- Closes the rear of an oil-filled gear case in a robot's elbow, round a hollow shaft that turns at up to 430°/s.
- Datum: the case's rear face and the shaft's axis, which is level.
- Case: bore 162.1 mm, face about 196 mm across, five M5 threads on a 179 mm circle, one of them at the top. The bore is free for 20 mm inward.
- Shaft: 85 mm across, ending 2 mm behind the face. A lip seal 85 × 100 × 8 runs on it.
- Behind the cover sits a fixed closure: spigot 88 mm across and 3 mm long, flange 122 mm, four M4 screws on a 111 mm circle, at 45° to the vertical. Its face lies 6 mm behind the datum.
- Oil is drained here, as low as possible. Filling pressure is 1 bar at most.
- 3,000 a year.

Everything here is round about one axis, so the cover is turned from aluminium 6061, drilled in a jig and anodised.

A flange 194 mm across and 6 mm thick lies on the case. A 7 mm spigot centres it in the bore, so that the seal runs true to the shaft. The spigot's groove is 158.8 mm across and leaves 1.65 mm for a 2 mm O-ring, which squeezes it by about a sixth.

The lip seal sits in a 100 mm seat, 8 mm deep, against a shoulder. The 88 mm bore behind it passes the shaft with 1.5 mm to spare and takes the closure's spigot.

At 1 bar the oil pushes with 0.1 × π/4 × (162² − 85²) = 1.5 kN, or 300 N on each M5. The M6 drain lies 71 mm straight below the axis, between two cover screws and clear of the closure's flange. The M4 threads are blind, so they can't leak.

CAD program (build123d, mm):

```python
"""J4 rear cover. Z is the shaft's axis and points into the case, whose rear face is at z = 136; Y points up."""

import math
from dataclasses import dataclass, replace
from build123d import *

LEAD_IN = 0.4
PLAY = 0.04
PITCH = {3: 0.5, 4: 0.7, 5: 0.8, 6: 1, 8: 1.25, 10: 1.5, 12: 1.75, 16: 2, 35: 1.5}
CLEARANCE = {3: 3.4, 4: 4.5, 5: 5.5, 6: 6.6, 8: 9, 10: 11, 12: 13.5, 16: 17.5}
COUNTERBORE = {3: 6, 4: 8, 5: 9.5, 6: 11, 8: 15, 10: 18, 12: 20, 16: 26}
CENTRE = ((0, 0),)
OVER = Rot(180, 0, 0)


def sin(degrees):
    return math.sin(math.radians(degrees))


def cos(degrees):
    return math.cos(math.radians(degrees))


def tan(degrees):
    return math.tan(math.radians(degrees))


def up(z, x=0, y=0):
    """Looks along +Z; its points are (x, y)."""
    return Pos(x, y, z)


def down(z, x=0, y=0):
    """Looks along -Z; its points are (x, -y)."""
    return Pos(x, y, z) * OVER


def point(at, x=0, y=0, z=0):
    return [round(v, 4) for v in (at * Pos(x, y, z)).position]


def flip(corners):
    return [(x, -y, *r) for x, y, *r in corners][::-1]


def polar(d, angles):
    return [(d / 2 * cos(a), d / 2 * sin(a)) for a in angles]


def circle_of(count, d, start=0):
    return polar(d, [start + 360 * k / count for k in range(count)])


def outline(corners):
    """A face in XY with its corners rounded."""
    if sum(a[0] * b[1] - a[1] * b[0] for a, b in zip(corners, [*corners[1:], corners[0]])) < 0:
        corners = corners[::-1]
    spots, turns, edges = [Vector(*c[:2]) for c in corners], [], []
    for k, (corner, p) in enumerate(zip(corners, spots)):
        r = corner[2] if len(corner) > 2 else 0
        a, b = (spots[k - 1] - p).normalized(), (spots[(k + 1) % len(spots)] - p).normalized()
        half = a.get_angle(b) / 2
        turns.append((p + a * (r / tan(half)), p + (a + b).normalized() * (r / sin(half) - r), p + b * (r / tan(half))) if r else (p,))
    for turn, following in zip(turns, [*turns[1:], turns[0]]):
        if len(turn) > 1:
            edges.append(Edge.make_three_point_arc(*turn))
        if (turn[-1] - following[0]).length > 1e-6:
            edges.append(Edge.make_line(turn[-1], following[0]))
    if all(edge.geom_type == GeomType.CIRCLE for edge in edges):
        edges = [Edge.make_circle(edges[0].radius, Plane(edges[0].arc_center))]
    return Face(Wire(edges))


def spin(profile, at=Location(), mode=Mode.ADD):
    """Revolves a profile of (radius, z) about Z of a work plane."""
    revolve(at * (Plane.XZ * outline(profile)), Axis(at.position, Plane(at).z_dir), mode=mode)


def stepped(start, outside, inside=(), lead_in=LEAD_IN):
    """The profile of a turned piece from z = start: outside and inside are steps (diameter, up to z). Edges get a lead-in, grooves stay sharp."""
    def side(steps):
        return [(d / 2, z) for (d, end), begin in zip(steps, [start, *(z for _, z in steps)]) for z in (begin, end)]

    corners = side(outside) + side(inside or [(0, outside[-1][1])])[::-1]
    grooves = [z for a, b, c in zip(outside, outside[1:], outside[2:]) if a[0] > b[0] < c[0] for z in (a[1], b[1])]
    profile = []
    for k, corner in enumerate(corners):
        p = Vector(*corner)
        a, b = Vector(*corners[k - 1]) - p, Vector(*corners[(k + 1) % len(corners)]) - p
        if lead_in and p.X and p.Y not in grooves and b.cross(a).Z > 0 and min(a.length, b.length) > 2.2 * lead_in:
            profile += [tuple(p + way.normalized() * lead_in)[:2] for way in (a, b)]
        else:
            profile.append(corner)
    return profile


@dataclass(frozen=True, eq=False)
class Feature:
    at: Location

    def on(self, frame):
        return replace(self, at=frame * self.at)


@dataclass(frozen=True, eq=False)
class Holes(Feature):
    """Drilled holes; tapped to a depth of thread, counterbored to a depth of sink, or reamed. The metal may begin over above the plane."""
    points: list
    d: float
    depth: float
    thread: float = 0
    sink: float = 0
    head: float = 0
    reamed: bool = False
    over: float = 0
    angle: int = 140

    @property
    def tip(self):
        return self.drill / 2 * tan(90 - self.angle / 2)

    @property
    def drill(self):
        return self.d - PITCH[self.d] if self.thread else self.d

    def solids(self):
        steps = [(self.head, self.sink)] * bool(self.sink) + [(self.d, self.thread)] * bool(self.thread) + [(self.drill, self.depth)]
        profile = stepped(-self.over, steps, lead_in=0)
        profile[-2] = (0, self.depth + self.tip)
        hole = Solid.revolve(Plane.XZ * outline(profile), 360, Axis.Z)
        return [self.at * down(0, x, y) * hole for x, y in self.points]

    def threads(self):
        return [{"male": False, "d": self.d, "pitch": PITCH[self.d], "from": point(self.at, x, y), "to": point(self.at, x, y, -self.thread)} for x, y in self.points]


def tapped(at, points, d, thread, over=0):
    return Holes(at, points, d, thread + 3 * PITCH[d], thread, over=over)


@dataclass(frozen=True, eq=False)
class Bolts(Feature):
    """A screwed joint. The plane is the joint face, the heads bear grip above it, sunk by sink. All screws but the plugs go in with threadlocker."""
    points: list
    d: int
    length: int
    grip: float
    sink: float = 0
    button: bool = False

    def tapped(self, through=0, over=0):
        return tapped(self.at, self.points, self.d, (through or self.length - self.grip) + 2 * PITCH[self.d], over)

    def clear(self, over=0):
        """The clamped piece's holes, drilled from the heads' side."""
        top = self.grip + self.sink
        return Holes(self.at * up(top), self.points, CLEARANCE[self.d], top + 0.5, sink=self.sink, head=COUNTERBORE[self.d], over=over)

    def clear_from_joint(self):
        return Holes(self.at * OVER, flip(self.points), CLEARANCE[self.d], self.grip + 0.5)

    def spot_faces(self):
        return Holes(self.at * up(self.grip + self.sink), self.points, COUNTERBORE[self.d], self.sink, angle=180)

    def heads(self):
        return [self.at * up(self.grip, x, y) for x, y in self.points]


def machine(*features):
    for feature in features:
        if not isinstance(feature, Holes):
            add(feature.solids(), mode=Mode.SUBTRACT)
    if holes := [solid for feature in features if isinstance(feature, Holes) for solid in feature.solids()]:
        add(holes, mode=Mode.SUBTRACT)


LOW_PLUG = Bolts(up(0), CENTRE, 6, 8, 1, button=True)
BARREL_REAR = 136
REAR_COVER_PROFILE = stepped(130, [(194, BARREL_REAR), (162 - PLAY, 138), (158.8, 140.8), (162 - PLAY, 143)], [(88, 135), (100, 143)])
J4_OUTLET = down(130, 0, -71)
REAR_COVER_BOLTS = Bolts(down(BARREL_REAR), circle_of(5, 179, 54), 5, 16, 6)
CLOSURE_BOLTS = Bolts(down(130), circle_of(4, 111, 45), 4, 10, 4)
REAR_COVER_CUTS = [REAR_COVER_BOLTS.clear(), CLOSURE_BOLTS.tapped(), LOW_PLUG.tapped(13).on(J4_OUTLET)]


def through(thickness, places, d):
    return tapped(up(thickness), [point(at)[:2] for at in places], d, thickness + 2.5 * PITCH[d])


def turned(profile, *features):
    with BuildPart() as part:
        spin(profile)
        machine(*features)
    return part.part


result = turned(REAR_COVER_PROFILE, *REAR_COVER_CUTS)
```
